The camera mast's drive stands between two frame rails and needs a floor to stand on. That floor is your part. It hangs under the rails and is the lowest thing in the robot's middle, so keep it thin.

Datum: the point under the mast's pivot, x forward, y left.
- **Rails:** centre lines at y = ±67.5, outer faces at ±73. Each has M3 threads in its underside at x = ±20. A spacer tray lies between rails and plate.
- **Drive bracket:** stands on the plate, with M3 threads at x = ±14, y = -25 and -36.
- **Drive cover:** M3 threads at x = ±19, y = -51.

A mast caught on a duct tips the bracket's foot about the y axis with 3.3 N m before its clutch slips. All screws are driven from below. Thirty a year, in dry dust.

A flat plate does the job: 5052-H32 sheet, 2 mm thick, laser-cut with all ten 3.4 mm holes, so nothing is drilled or bent afterwards.

It is 146 mm wide, to end level with the rails' outer faces, and 58 mm long, which leaves 9 mm outside the rail screws. Every hole is a clearance hole, because the threads are in the neighbours and the screws come from below.

The mast's moment twists the plate between the rails. The bracket stands nearer the right rail, so about 73% goes that way: 2.4 N m. Across the two cover holes 51 mm of width remains. The shear stress is 3 × 2,400 / (51 × 2²) = 35 MPa, low for this alloy. A thicker plate would only cost ground clearance and mass.

CAD program (CadQuery, mm):

```python
"""Base plate."""

import cadquery as cq

CLEAR = {2: 2.4, 2.5: 2.9, 3: 3.4, 4: 4.5, 5: 5.3}
RAIL_Y = 67.5
BASE_L = 58
BASE_W = 146
BASE_T = 2
BASE_SCREW_X = 20
FOOT_SCREWS = [(x, y) for x in (-14, 14) for y in (-25, -36)]
COVER_SCREW_X, COVER_SCREW_Y = 19, -51
BASE_SCREWS = [(x, y) for x in (-BASE_SCREW_X, BASE_SCREW_X) for y in (-RAIL_Y, RAIL_Y)]
COVER_SCREWS = [(x, COVER_SCREW_Y) for x in (-COVER_SCREW_X, COVER_SCREW_X)]

plate = (
    cq.Workplane("XY")
    .rect(BASE_L, BASE_W)
    .extrude(BASE_T)
    .edges("|Z")
    .fillet(1)
)
screw_holes = (
    cq.Workplane("XY")
    .pushPoints(BASE_SCREWS + FOOT_SCREWS + COVER_SCREWS)
    .circle(CLEAR[3] / 2)
    .extrude(BASE_T)
)

result = plate.cut(screw_holes)
```
